The turret turns on the waist and carries the arm. Datum: waist axis and lower face, millimetres; left and right are as seen from the front.

- Below: reducer output, 340 pilot, thirteen M16 on 284. A 231 gear, top 50 up, turns round a 76 harness sleeve.
- Waist motor, pilot 114.3: 83 left, 119 behind, seat 172 up. Its pinion's 95 bearing starts 77 up.
- Shoulder axis: 260 forward, 447 up. Two reducers enter from outside: pilots 284, rims 325, seats ±190, sixteen M12 on 304. Hubs of 330 swing within ±152.
- Buffers strike 194 from that axis: arm (left) 108°, crank (right) 121° forward of upright; both 153° back.
- Levelling pin, 40 pilot: face 232 right, 587 up, neither forward nor behind.
- Stop pin, 26 shank: 253 forward.

Peaks: 8,000 N m per shoulder drive, 7,500 at the waist, 30 kN on the stop pin. An overrun folds the pin at 40 kN, and its boss must stay whole. Grease must stay round the gear. 300 yearly.

Two reducers facing each other call for two cheeks on one floor. They stand 320 apart inside, which leaves 8 beside each hub, and 460 over the outside.

At 300 a year this is a sand casting with cored bores. The stop pin decides on ductile iron: its 30 kN puts an estimated 230 MPa into the boss, and the 40 kN that folds it 307 MPa, too much for grey iron. That is about the yield of EN-GJS-500-7 in so thick a boss, some 300 MPa, but well under the 450 MPa at which it breaks, so the boss stays whole.

The gear runs in a room 240 across and 56 high. O-rings at the reducer's face, the sleeve and the motor close it, with lip seals on the motor's shaft and round the sleeve at the foot of the reducer, so the grease stays in. The thirteen screws are spaced at 24° and leave a gap under the pinion. The pinion's bearing seat is bored in one set-up with the motor's pilot, which keeps the teeth in line.

Both shoulder seats must share an axis. Four pads and two dowel holes on the left cheek are cut with its seat, and the turret lies on them while the right one is bored.

Steps at the front and ledges at the rear meet the buffers. Pockets in the cheeks, a front window and a channel under the floor save weight.

The model, in build123d:

```python
"""Turret. The origin lies on the waist axis, 313 under the lower face; forward is -y, right is +x."""

import functools
import math
from build123d import *

SHOULDER_OUT, SHOULDER_UP = 260, 760
POST = (260, 140)  # rear levelling pivots from the shoulder and elbow axes, y and z
DRAFT = 1.5
STOCK = 3  # on faces that are machined
LEAD_IN = 0.8  # chamfer at the mouth of a seat
CLEARANCE = {3: 3.4, 4: 4.5, 5: 5.5, 6: 6.6, 8: 9, 10: 11, 12: 13.5, 16: 17.5, 20: 22}
DOWEL, DOWEL_SEAT, DOWEL_DEEP = (10, 20), 9.97, 12  # a dowel is pressed half way into one piece, and slides into a reamed hole in the other
ZERO_HOLE = (10, 16)  # an axis is at zero when a gauge pin passes through the turret into a hole of this diameter and depth in the base, the arm or the crank
PITCH = {3: 0.5, 4: 0.7, 5: 0.8, 6: 1, 8: 1.25, 10: 1.5, 12: 1.75, 16: 2, 20: 2.5}
EYE_R = 55
ROD_BEARING = (40, 68, 19)
PIN_PILOT = 14
PIN_SEAT, PIN_THREAD = [(ROD_BEARING[0], PIN_PILOT + 1)], (12, 25)
POST_FACE = 232
STOP_R = 253
STOP_SHANK, STOP_THREAD, STOP_BOSS_R = (26, 50), (8, 18), 30
TURRET_FOOT, WAIST_CARRIER, WAIST_SPIGOT = 313, 340, 4
WAIST_MOTOR_ANGLE, WAIST_MOTOR_Z, PLINTH_FACE = 125, 485, 236  # so far round, its seat leaves the mill's head room beside the left cheek
TURRET_HOLES, TURRET_SPOT, TURRET_DOWEL = (284, 13, WAIST_MOTOR_ANGLE + 36, 24), (26, 2), WAIST_MOTOR_ANGLE - 120  # circle, count, first angle, step: none under the pinion; their spot faces; angle of the dowel
MODULE = 3
PINION_TEETH = 22
GEAR_TEETH = 75
GEAR_DISTANCE = MODULE * (PINION_TEETH + GEAR_TEETH) / 2
GEAR_Z = 335
GEAR_ROOM = (240, 369)  # diameter, ceiling
PINION_BEARING, PINION_BEARING_Z, PINION_FIT = (60, 95, 18), 390, 0.02  # a 6012 over the teeth takes their 2.5 kN; it is so much tight on the pinion, and so much free in the turret
PINION_BORE = (PINION_BEARING[1] + PINION_FIT, PINION_BEARING_Z - 2, PINION_BEARING_Z + PINION_BEARING[2] + 2)  # diameter, bottom, top; bored in one set-up with the motor's pilot
SLEEVE_D = 76
SLEEVE_FLANGE = (104, 8)
SLEEVE_HOLES = (91, 4, 45)
SLEEVE_SEAT, SLEEVE_PAD = 387, 120  # the flange's seat is faced in one set-up with the bore and the reducer's pilot
CONDUIT_HOLDER, HOLDER_SCREWS, TURRET_EARTH = (-28, -85, 55), [(-28, 0), (28, 0)], (88, 20)  # x, y and height over the floor
FLOOR_THREAD = 9.5
LUG_END, LUG_THREAD = (262, 165, 364), (16, 28)  # for a lashing eye
RIM_BOSS, RIM_THREAD = (242, 0, 332), (8, 16)  # for a cable tie on the right of the rim
ZERO_EAR, ZERO_R = (264, 16, 338), 178  # radius, half width and top of the ear that passes over the base's lug; radius of the holes behind the shoulder axis
CHEEK_R, CHEEK_IN, CHEEK_OUT, CHEEK_PANEL = 205, 160, 230, 7
TURRET_R, TURRET_FLOOR = 229, 385
WINDOW_HALF, WINDOW_SILL = 118, 500
CHEEK_CABLE_HOLE = (-308, 468, 44)  # y, z, diameter
DATUM_FACE, DATUM_D = -232, 24  # four pads on the left cheek, two with a dowel hole, are cut with its reducer seat; the turret lies on them for the right one
DATUM_PADS = [(-129, 891), (-391, 891), (-380, 490), (-110, 400)]
ARM_STEP_ANGLE, CRANK_STEP_ANGLE, REAR_STEP_ANGLE = 108, 121, -153  # of the steps that the buffers meet
STEP_IN, STEP_OUT = 171, 222  # their radii
CASE_PILOT = 284
CASE_RIM = 325
CASE_HOLES = (304, 16, 11.25)
CASE_SEAT = 190
MAIN_MOTOR = (180, 227, 114.3, 200, 12, 42, 113, 12, 3, 110, 38, 16)


def side(x, y=0, z=0, way=1):
    """A plane square to a level pivot, looking along +x or -x."""
    return Plane((x, y, z), x_dir=(0, 1, 0), z_dir=(way, 0, 0))


def level(z, x=0, y=0, way=1):
    """A level plane, looking up or down."""
    return Plane((x, y, z), x_dir=(1, 0, 0), z_dir=(0, 0, way))


def polar(radius, angle):
    return radius * math.cos(math.radians(angle)), radius * math.sin(math.radians(angle))


def ring(pcd, count, first=0, step=None):
    """Points on a bolt circle."""
    return [polar(pcd / 2, first + k * (step or 360 / count)) for k in range(count)]


def oblong(u0, u1, v0, v1, r=0):
    return [(u0, v0, r), (u1, v0, r), (u1, v1, r), (u0, v1, r)]


def outline(points):
    """A face through corners (u, v) or (u, v, radius)."""
    spots, bends = [Vector(p[0], p[1]) for p in points], []
    for k, at in enumerate(spots):
        r = points[k][2] if len(points[k]) > 2 else 0
        back, on = (spots[k - 1] - at).normalized(), (spots[(k + 1) % len(spots)] - at).normalized()
        half = math.radians(back.get_angle(on)) / 2
        bends.append((at + back * (r / math.tan(half)), at + (back + on).normalized() * (r / math.sin(half) - r), at + on * (r / math.tan(half))) if r else (at,))
    return joined(bends)


def rounded_rectangle(w, h, r, u=0, v=0):
    return outline(oblong(u - w / 2, u + w / 2, v - h / 2, v + h / 2, r))


def belt(circles):
    """The face inside a belt laid anticlockwise round circles (u, v, radius); a negative radius lies outside it."""
    ways = []
    for a, b in zip(circles, circles[1:] + circles[:1]):
        du, dv = b[0] - a[0], b[1] - a[1]
        ways.append(math.degrees(math.atan2(dv, du) - math.asin((b[2] - a[2]) / math.hypot(du, dv))) - 90)
    bends = []
    for k, (u, v, r) in enumerate(circles):
        sweep = (ways[k] - ways[k - 1]) % 360 - 360 * (r < 0)
        bends.append([Vector(u, v) + Vector(*polar(r, ways[k - 1] + sweep * f)) for f in (0, 0.5, 1)])
    return joined(bends)


def joined(bends):
    edges = []
    for bend, following in zip(bends, bends[1:] + bends[:1]):
        if len(bend) == 3:
            edges.append(Edge.make_three_point_arc(*bend))
        if (bend[-1] - following[0]).length > 1e-4:
            edges.append(Edge.make_line(bend[-1], following[0]))
    face = Face(Wire(edges))
    return face if face.normal_at().Z > 0 else -face


def prism(face, plane, lo, hi):
    with BuildPart() as body:
        extrude(plane.offset(lo) * face, amount=hi - lo, dir=plane.z_dir)
    return body.part


def mound(face, plane, lo, hi, edge, draft=DRAFT):
    """A drafted pad that rises from lo to hi along the plane's normal, with a rounded top edge."""
    foot = plane.offset(lo) * face
    with BuildPart() as body:
        extrude(foot if hi > lo else -foot, amount=abs(hi - lo), taper=draft)
        if edge:
            fillet(body.faces().sort_by(Axis(plane.origin, plane.z_dir))[-1 if hi > lo else 0].edges(), edge)
    return body.part


def slab(face, lo, parting, hi, edge, plane=Plane.YZ):
    """A cast plate, drafted both ways from its parting."""
    with BuildPart() as body:
        add([mound(face, plane, parting, far, edge) for far in (lo, hi)])
    return body.part


def turned(profile, plane=Plane.XY, arc=360):
    """A body of revolution about the plane's normal, from corners (radius, height) or (radius, height, rounding)."""
    with BuildPart() as body:
        revolve(plane * (Plane.XZ * outline(profile)), Axis(plane.origin, plane.z_dir), arc)
    return body.part


def drum(r, lo, parting, hi, edge, plane):
    """A cast boss, drafted both ways from its parting."""
    lean = math.tan(math.radians(DRAFT))
    return turned([(0, lo), (r - (parting - lo) * lean, lo, edge), (r, parting), (r - (hi - parting) * lean, hi, edge), (0, hi)], plane)


def rod(d, lo, hi, plane=Plane.XY):
    return Solid.make_cylinder(d / 2, hi - lo, plane.offset(lo))


def seat(steps, plane, lead=LEAD_IN, above=STOCK + 6):
    """The room of a stepped bore (diameter, depth) behind a face, with its lead-in."""
    r = steps[0][0] / 2
    profile = [(0, above), (r + lead, above), *([(r + lead, 0), (r, -lead)] if lead else []), (r, -steps[0][1])]
    for (_, start), (d, depth) in zip(steps, steps[1:]):
        profile += [(d / 2, -start), (d / 2, -depth)]
    return turned([*profile, (0, -steps[-1][1])], plane)


def drilled(points, d, depth, plane, above=0):
    """The rooms of equal holes behind a face."""
    return [rod(d, -depth, above, Plane(plane.from_local_coords(p), plane.x_dir, plane.z_dir)) for p in points]


def tapped(points, m, depth, plane, above=0):
    """The rooms of blind threads; the tap drill goes three pitches deeper and ends in its point."""
    core, deep = (m - PITCH[m]) / 2, depth + 3 * PITCH[m]
    one = turned([(0, above), (m / 2, above), (m / 2, -depth), (core, -depth), (core, -deep), (0, -deep - 0.6 * core)])
    return [(plane.location * Pos(*p)) * one for p in points]


def blended(first, second, radius, mode=Mode.ADD, where=lambda middle: True):
    """Two bodies united, or one cut from the other, with a casting's radius along the seam."""
    skins = [Compound(list(ShapeList(s if isinstance(s, list) else [s]).faces())) for s in (first, second)]
    with BuildPart() as body:
        add(first)
        add(second, mode=mode)
        seam = [e for e in body.edges(Select.NEW) if where(at := e.position_at(0.37)) and all(skin.distance_to(at) < 0.01 for skin in skins)]
        fillet(seam, radius)
    return body.part


def cut(*rooms):
    """Takes rooms, or lists of them, out of the piece that is being built."""
    for room in rooms:
        add(room, mode=Mode.SUBTRACT)


def dimple(plane, d, depth):
    """A cast hollow in a thick boss."""
    return turned([(0, STOCK + 1), (d / 2 + 0.6, STOCK + 1), (d / 2 - depth / 12, -depth, 3), (0, -depth)], plane)


def faced(plane, d):
    """The stock that comes off a round face."""
    return rod(d, 0, STOCK + 1, plane)


LEAN = math.tan(math.radians(DRAFT))
WAIST_MOTOR_SEAT = Plane((*polar(GEAR_DISTANCE, WAIST_MOTOR_ANGLE), WAIST_MOTOR_Z), x_dir=(*polar(1, WAIST_MOTOR_ANGLE), 0), z_dir=(0, 0, 1))
GREASE_AT = [polar(95, -60), polar(95, 50)]  # inlet and vent over the waist gears


def motor_holes(motor):
    return ring(motor[3], 4, 45)


@functools.cache
def turret_body():
    y, z = -SHOULDER_OUT, SHOULDER_UP
    flank = belt([(y, z, CHEEK_R), (-355, 505, 78), (-200, 400, 58), (-20, 372, 30), (-25, 462, -58)])
    disc = turned([(0, TURRET_FOOT - STOCK), (TURRET_R, TURRET_FOOT - STOCK), (TURRET_R, 350, 10), (170, TURRET_FLOOR, 20), (0, TURRET_FLOOR)])
    panel = outline([(-392, 470, 40), (-240, 398, 30), (-125, 398, 20), (-125, 590, 14), (-260, 556, 220), (-400, 612, 14)])
    with BuildPart() as turret:
        add(blended(slab(flank, -CHEEK_OUT, 0, CHEEK_OUT, 22), disc, 12))
        cut([mound(panel, Plane.YZ, way * (CHEEK_OUT + 1), way * (CHEEK_OUT - CHEEK_PANEL), 5, 25) for way in (1, -1)])
        add(mound(outline([(40, 336, 10), (200, 336, 24), (200, 396, 24), (40, 376, 10)]), Plane.YZ, 120, LUG_END[0], 10))  # lashing lug
        add(prism(belt([(0, -STOP_R, STOP_BOSS_R), (0, -190, STOP_BOSS_R + 12)]), Plane.XY, TURRET_FOOT - STOCK, 390))  # boss of the stop pin
        add(prism(belt([(0, ZERO_EAR[0], ZERO_EAR[1]), (0, 200, ZERO_EAR[1] + 8)]), Plane.XY, TURRET_FOOT - STOCK, ZERO_EAR[2]))
        add(mound(rounded_rectangle(36, 32, 8, *RIM_BOSS[1:]), Plane.YZ, TURRET_R - 8, RIM_BOSS[0], 2))
    return turret.part


def step_line(angle):
    """Two points, y and z, on the radius from the shoulder axis at that angle forward of upright."""
    return [(-SHOULDER_OUT + u, SHOULDER_UP + v) for u, v in (polar(r, 90 + angle) for r in (STEP_IN, 300))]


def radial(angle, way, points):
    """A face, y and z from the shoulder axis, through corners that are measured along the radius at that angle and from it; way 1 is forward."""
    return Rot(0, 0, 90 + angle) * outline([(u, way * v, *r) for u, v, *r in points])


@functools.cache
def turret_casting():
    y, z = -SHOULDER_OUT, SHOULDER_UP
    with BuildPart() as between:
        for angle, lo, hi in ((ARM_STEP_ANGLE, -CHEEK_IN, 0), (CRANK_STEP_ANGLE, 0, CHEEK_IN)):
            inner, outer = step_line(angle)
            add(prism(outline([(-10, TURRET_FLOOR), (330, TURRET_FLOOR + 1), (330, 1020), (outer[0], 1020), outer, inner, (-400, 560, 60), (-396, 458, 50), (-232, TURRET_FLOOR, 80)]), Plane.YZ, lo, hi))
    window = prism(outline([(-WINDOW_HALF, WINDOW_SILL, 62), (WINDOW_HALF, WINDOW_SILL, 62), (WINDOW_HALF, 800), (-WINDOW_HALF, 800)]), Plane.XZ, 340, 530)
    pocket = outline([(-376, 474, 24), (-225, 408, 40), (-112, 408, 24), (-112, 604, 14), (-260, 548, 200), (-376, 592, 14)])
    post = outline([(y + 20, z + 192), (y + 20, z - 100), (y + 170, z - 170), (y + 185, z + 20, 160), (y + POST[0] + 30, z + POST[1] - 22, 16), (y + POST[0] + 10, z + POST[1] + 44, 16)])
    with BuildPart() as turret:
        add(blended(turret_body() - between.part, window, 12, Mode.SUBTRACT, lambda p: p.Y < -425 and math.hypot(p.Y - y, p.Z - z) > CHEEK_R - 6))
        cut([mound(pocket, Plane.YZ, way * (CHEEK_IN - 5), way * (CHEEK_OUT - 22), 10) for way in (1, -1)])
        add(blended(slab(post, CHEEK_IN + 2, CHEEK_IN + 14, CHEEK_OUT - 9, 8), drum(EYE_R, CHEEK_IN - 2, CHEEK_IN + 14, POST_FACE + STOCK, 4, side(0, y + POST[0], z + POST[1])), 3))
        add(rod(30, EYE_R - 12, CHEEK_R - (CHEEK_IN + 10) * LEAN - POST[1], level(z + POST[1], CHEEK_IN + 26, y + POST[0])))  # third foot, for machining upside down
        add([turned([(0, -20), (DATUM_D / 2 + 0.6, -20), (DATUM_D / 2, STOCK), (0, STOCK)], side(DATUM_FACE, *at, -1)) for at in DATUM_PADS])
        cut(dimple(side(CHEEK_IN - 2, y + POST[0], z + POST[1], -1), 70, 16))
        plinth = prism(outline(oblong(-90, 90, -90, 90, 24)), WAIST_MOTOR_SEAT, TURRET_FOOT - STOCK - WAIST_MOTOR_Z, STOCK)  # of the waist motor, notched for the two nearest screws
        add(plinth - drilled(ring(*TURRET_HOLES)[::TURRET_HOLES[1] - 1], TURRET_SPOT[0] + 6, 10, level(TURRET_FLOOR), 100))
        add(turned([(0, TURRET_FLOOR - 1), (SLEEVE_PAD / 2 + 1, TURRET_FLOOR - 1), (SLEEVE_PAD / 2, SLEEVE_SEAT + STOCK), (0, SLEEVE_SEAT + STOCK)]))
        nose, ledge = [(STEP_IN + 4, 0), (STEP_OUT, 0, 3), (STEP_OUT, 18, 12), (190, 66)], [(STEP_IN, 0, 3), (STEP_OUT, 0, 3), (STEP_OUT, 40, 12), (STEP_IN, 40, 8)]
        for way, angle in ((-1, ARM_STEP_ANGLE), (1, CRANK_STEP_ANGLE)):
            add(prism(radial(angle, 1, nose), side(0, y, z), *sorted((way * WINDOW_HALF, way * CHEEK_IN))))
            add(prism(radial(REAR_STEP_ANGLE, -1, ledge), side(0, y, z), *sorted((way * WINDOW_HALF, way * (CHEEK_OUT - 20)))))
    return turret.part


@functools.cache
def turret_rooms():
    """The cored shoulder bores, the room for the waist gears, and a channel that lightens the floor, which stops short of the stop pin and of the pinion's room."""
    bores = [seat([(CASE_RIM + 3 - 2 * STOCK, CHEEK_OUT - CASE_SEAT - STOCK), (CASE_PILOT - 2 * STOCK, CHEEK_OUT - CHEEK_IN + 2)], side(way * CHEEK_OUT, -SHOULDER_OUT, SHOULDER_UP, way), 0) for way in (1, -1)]
    core, pilot, bore, (low, high) = SLEEVE_D / 2 - STOCK, round(MAIN_MOTOR[2] / 2) - STOCK, PINION_BEARING[1] / 2, PINION_BORE[1:]
    with BuildPart() as gears:
        add(turned([(0, TURRET_FOOT - 9), (GEAR_ROOM[0] / 2, TURRET_FOOT - 9), (GEAR_ROOM[0] / 2, GEAR_ROOM[1], 4), (0, GEAR_ROOM[1])]))
        add(turned([(0, TURRET_FOOT), (core, TURRET_FOOT), (core, SLEEVE_SEAT - STOCK - 1), (core + 2 * STOCK + 2, SLEEVE_SEAT + STOCK + 1), (0, SLEEVE_SEAT + STOCK + 1)]))  # its flare leads the sleeve's O-ring in
        add(turned([(0, GEAR_Z - 8), (bore + 3, GEAR_Z - 8, 4), (bore + 3, low), (bore - STOCK, low), (bore - STOCK, high - STOCK), (pilot, high + pilot - bore), (pilot, WAIST_MOTOR_Z + 8), (0, WAIST_MOTOR_Z + 8)],
                   WAIST_MOTOR_SEAT.offset(-WAIST_MOTOR_Z)))  # its flare leads the pinion's bearing in
    with BuildPart() as channel:
        add(turned([(176, TURRET_FOOT - 9), (216, TURRET_FOOT - 9), (213, 342, 8), (179, 358, 8)]))
        cut([prism(Rot(0, 0, angle) * outline(oblong(150, 240, -half, half)), Plane.XY, 300, 400) for angle, half in ((-90, 44), (WAIST_MOTOR_ANGLE, 56))])
    return [*bores, gears.part, *channel.part.solids()]


HOLDER_THREADS = [(CONDUIT_HOLDER[0] + u, CONDUIT_HOLDER[1] + v) for u, v in HOLDER_SCREWS]
WAIST_DOWEL = [polar(TURRET_HOLES[0] / 2, TURRET_DOWEL)]


def pin_rooms(boss, d=2 * EYE_R + 2):
    """What is machined out of a boss that carries a rod pin."""
    return [faced(boss, d), seat(PIN_SEAT, boss), *tapped([(0, 0)], *PIN_THREAD, boss.offset(-PIN_SEAT[0][1]))]


y, z = -SHOULDER_OUT, SHOULDER_UP
post, under, floor = side(POST_FACE, y + POST[0], z + POST[1]), level(TURRET_FOOT, way=-1), level(TURRET_FLOOR)
with BuildPart() as turret:
    add(turret_casting())
    cut(*turret_rooms(), faced(under, 620), seat([(WAIST_CARRIER, WAIST_SPIGOT)], under), rod(SLEEVE_D, TURRET_FOOT, SLEEVE_SEAT + 1), faced(level(SLEEVE_SEAT), SLEEVE_FLANGE[0] + 4))
    for way in (1, -1):
        cut(seat([(CASE_RIM + 3, CHEEK_OUT - CASE_SEAT)], side(way * CHEEK_OUT, y, z, way), 0), seat([(CASE_PILOT, CASE_SEAT - CHEEK_IN + 1)], side(way * CASE_SEAT, y, z, way)))
        cut(drilled(ring(*CASE_HOLES), 12, CASE_SEAT - CHEEK_IN + 1, side(way * CASE_SEAT, y, z, way)), rod(CHEEK_CABLE_HOLE[2], -30, 5, side(way * CHEEK_OUT, *CHEEK_CABLE_HOLE[:2], way)))
        cut(drilled([(ZERO_R, 0)], ZERO_HOLE[0], CHEEK_OUT - CHEEK_IN + 1, side(way * CHEEK_OUT, y, z, way), 1))
    cut(*pin_rooms(post), [faced(side(DATUM_FACE, *at, -1), DATUM_D + 2) for at in DATUM_PADS], drilled(DATUM_PADS[::2], DOWEL[0], 0, side(DATUM_FACE), DOWEL_DEEP))
    cut(faced(WAIST_MOTOR_SEAT, PLINTH_FACE), seat([(MAIN_MOTOR[2], 8)], WAIST_MOTOR_SEAT), rod(*PINION_BORE, WAIST_MOTOR_SEAT.offset(-WAIST_MOTOR_Z)), tapped(motor_holes(MAIN_MOTOR), 12, 24, WAIST_MOTOR_SEAT))
    cut(drilled(ring(*TURRET_HOLES), CLEARANCE[16], 80, floor, 2), drilled(GREASE_AT, 8, 17, floor, 2), tapped(HOLDER_THREADS, 5, FLOOR_THREAD, floor), tapped([TURRET_EARTH], 6, FLOOR_THREAD, floor))
    cut(drilled(ring(*TURRET_HOLES), *TURRET_SPOT, floor, 2), tapped(ring(*SLEEVE_HOLES), 5, FLOOR_THREAD, level(SLEEVE_SEAT)), drilled(WAIST_DOWEL, DOWEL_SEAT, 0, level(TURRET_FOOT + WAIST_SPIGOT), DOWEL[1] / 2))
    cut(seat([STOP_SHANK], level(TURRET_FOOT, 0, -STOP_R, -1)), tapped([(0, STOP_R)], *STOP_THREAD, under.offset(-STOP_SHANK[1])), rod(ZERO_HOLE[0], TURRET_FOOT, ZERO_EAR[2], level(0, 0, ZERO_EAR[0])))
    cut(tapped([(0, 0)], *LUG_THREAD, side(*LUG_END)), tapped([(0, 0)], *RIM_THREAD, side(*RIM_BOSS)))

result = turret.part
```
